Five metering tubes slide into an injector through its end cap and have to come out for cleaning as one set. This part holds them together, shuts their outer ends and presses on the five O-rings that seal them. Vapour, nitrogen and ozone must not reach each other or leak out.

Positions are from the cap's mid-plane and the lower edge of its 36 mm wide body, on its outer face (a nose 13 mm wide reaches 7 mm further down):

- Tubes, 6.3 mm outside: at 0, 36.5 mm high; at ±9.5, 26 high; at ±9.5, 11 high. Each must keep its angle, because its gas holes face a set way.
- O-rings of 1.5 mm cord lie round the tubes in seats 12.5 mm wide and 1.15 mm deep.
- M4 threads in the cap: on the mid-plane, 7 and 22 mm high.
- The cap is 36 mm wide; a cover closes its top at 46 mm.
- The injector is lowered through an opening that ends 6 mm beyond the cap's face.

Gas pressure is up to 0.5 bar, at 60 to 80 °C. 120 a year.

Only 6 mm is free in front of the cap, so the flange is a 5 mm plate and its two M4 screws are countersunk flush. Raised heads would catch on the opening as the injector goes in.

Five blind sockets, 6.35 mm wide and 3.5 mm deep, take the tubes with 0.05 mm of play for the braze. The 1.5 mm floor left behind each one shuts the tube. All five are brazed in a jig that sets the angle of their holes, and after that the set can only go in the right way round.

The inner face is otherwise flat and bears on the cap, so the seats alone decide the squeeze: (1.5 - 1.15) / 1.5 = 23%. At 36 x 44.5 mm the plate covers every seat, with at least 1.7 mm beyond the highest one, and stays 1.5 mm below the cover.

It is milled from 316L, the same steel as the tubes.

The part in build123d (millimetres):

```python
"""Tube flange. The five metering tubes are brazed into it with their holes set; two screws free the whole set for cleaning or change."""

from build123d import *

PAIR_Y, VAPOUR_H, SEPARATOR_H, OZONE_H = 9.5, 36.5, 26, 11
SEPARATOR_OUT, OZONE_OUT = 2, 4  # where the injector's gas slots end, from its mid-plane; not used in this part
BORES = [(0, VAPOUR_H, 0), *[(s * PAIR_Y, h, s * out) for h, out in ((SEPARATOR_H, SEPARATOR_OUT), (OZONE_H, OZONE_OUT)) for s in (-1, 1)]]
BORE_AT = [bore[:2] for bore in BORES]
CAP_W = 36
SOCKET_H = 3.5
TUBE_FLANGE_T, TUBE_FLANGE_H, FLANGE_SCREWS = 5, 44.5, [(0, 7), (0, 22)]
SUNK_HEAD = 8.96
SCREW_CLEAR = 4.5
LINE_D = 6.35

with BuildPart() as flange:
    Box(CAP_W, TUBE_FLANGE_H, TUBE_FLANGE_T, align=(Align.CENTER, Align.MIN, Align.MIN))
    with BuildSketch():
        with Locations(*BORE_AT):
            Circle(LINE_D / 2)
    extrude(amount=SOCKET_H, mode=Mode.SUBTRACT)
    with Locations(*[(y, h, TUBE_FLANGE_T) for y, h in FLANGE_SCREWS]):
        CounterSinkHole(SCREW_CLEAR / 2, SUNK_HEAD / 2, counter_sink_angle=90)

result = flange.part
```
